Close the inner side of a wheel that has its motor inside, so that floor dust stays out of a 0.5 mm air gap. The cover stands still while the wheel turns.

Measure from the wheel's axis. On the wheel side a motor carrier bears on the cover with a face of 75 mm diameter. Its 44 mm spigot passes through into a support arm on the other side, which it must fit without help from the cover. Four M5 screws on a 56 mm circle, at 45° to the vertical, clamp carrier, cover and arm together and hold the whole wheel. The wheel's rim ends 3 mm from the cover, and a felt ring of 142 × 128 mm is to fill that gap. The tyre's bore beside it is 150 mm. The arm ends 45 mm above the axis; two motor leads leave above it through a grommet for a 16 mm hole. 100 a year.

The cover lies in the clamp of the four screws that hold the wheel. A plastic disc would creep there and let them loosen, so it is 6061, 4 mm thick, laser-cut and deburred on both faces. A burr in the clamp would tilt the wheel, and let the screws loosen as it flattened.

Its diameter of 146 mm backs the felt to its full width and stays 2 mm clear of the tyre. The hole for the spigot is 44.5 mm and the screw holes are 6 mm. Both are loose on purpose: the carrier has to centre itself in the arm, and the cover must not argue with it. The lead hole is centred 53 mm above the axis, so that its lower edge is level with the top of the arm.

The part in CadQuery (millimetres):

```python
"""Hub cover. Clamped between the stator carrier and the rocker arm.
The origin lies on the wheel's axis, in the face toward the arm; -x points up and +z toward the wheel."""

import math
import cadquery as cq

CLEARANCE = {2.5: 2.7, 3: 3.4, 4: 4.5, 5: 5.5, 6: 6.6}
COVER_D = 146
COVER_T = 4
SPIGOT_D = 44
CARRIER_PCD = 56
LEAD_R = 53
LEAD_HOLE = 16


def polar(radius, angle):
    return radius * math.cos(math.radians(angle)), radius * math.sin(math.radians(angle))


CARRIER_HOLES = [polar(CARRIER_PCD / 2, 45 + 90 * k) for k in range(4)]

cover = (
    cq.Workplane("XY")
    .circle(COVER_D / 2)
    .circle((SPIGOT_D + 0.5) / 2)
    .pushPoints(CARRIER_HOLES)
    .circle((CLEARANCE[5] + 0.5) / 2)
    .pushPoints([(-LEAD_R, 0)])
    .circle(LEAD_HOLE / 2)
    .extrude(COVER_T)
)

result = cover
```
